Each glass eye of a moving figure stands on an upright stem that turns in a brass plate. Datum: underside of that plate.

- Plate: 4.76 mm thick, though it may be 0.2 mm over size, with a reamed 3 mm hole.
- Eye: a 26 mm ball of 20 g with its centre at height 29. A 3.05 mm hole, 10 mm deep, enters it from below for bonding.
- A sliding bar lies on the plate up to height 6.3. The lever that turns the stem must start at height 7. Its collar has a 3 mm bore and a set screw.
- The stem must not lift out, and must be removable.
- Turns ±20°, about 3,000 cycles a day, at no more than 0.01 N m.
- 24 a year.

The load is tiny, so free turning and assembly decide the shape. Free-cutting steel turns cleanly at this diameter and runs well in brass.

The stem is 2.96 mm in diameter, which leaves 0.04 mm in the reamed hole. A shoulder of 5.5 mm rests on the plate and carries the eye. It ends at height 7, so it is also the step on which the lever sits, clear of the sliding bar.

Below the plate, a groove of 2.3 mm diameter takes a standard clip. The clip hangs about 0.4 mm under the plate. If the plate is 0.2 mm thick over size, the stem still turns freely. Taking off the clip lets the whole eye lift out.

The upper end is at height 24.8, which puts 8.8 mm of stem into the eye for the bond and leaves room for glue. Both ends are chamfered by 0.3 mm.

CAD program (build123d, mm):

```python
"""Eye stem."""

from build123d import *

LOW = (Align.CENTER, Align.CENTER, Align.MIN)
EYE_Z = 1265
RUNNING = 0.04
BRIDGE_Z, BRIDGE_T = 1236, 4.76
EYE_BAR_Z = BRIDGE_Z + BRIDGE_T + 0.04
EYE_LEVER_Z = 1243


def groove(z, d, width, shaft_d):
    with Locations((0, 0, z)):
        add(Solid.make_cylinder(shaft_d, width) - Solid.make_cylinder(d / 2, width), mode=Mode.SUBTRACT)


def break_ends(part, size=0.5):
    ends = part.edges().filter_by(GeomType.CIRCLE).group_by(Axis.Z)
    chamfer(ends[0] + ends[-1], size)


STEM_GROOVE = (-1, 2.3, 0.65)  # from, diameter, width, for DIN 6799 size 2.3; the clip hangs 0.4 under the bridge, whose plate may be 0.2 over size

with BuildPart() as stem:
    with Locations((0, 0, -2.2)):
        Cylinder((3 - RUNNING) / 2, EYE_Z - BRIDGE_Z - 2, align=LOW)
    break_ends(stem, 0.3)
    with Locations((0, 0, BRIDGE_T + 0.04)):
        Cylinder(2.75, EYE_LEVER_Z - EYE_BAR_Z, align=LOW)
    groove(*STEM_GROOVE, 3)

result = stem.part
```
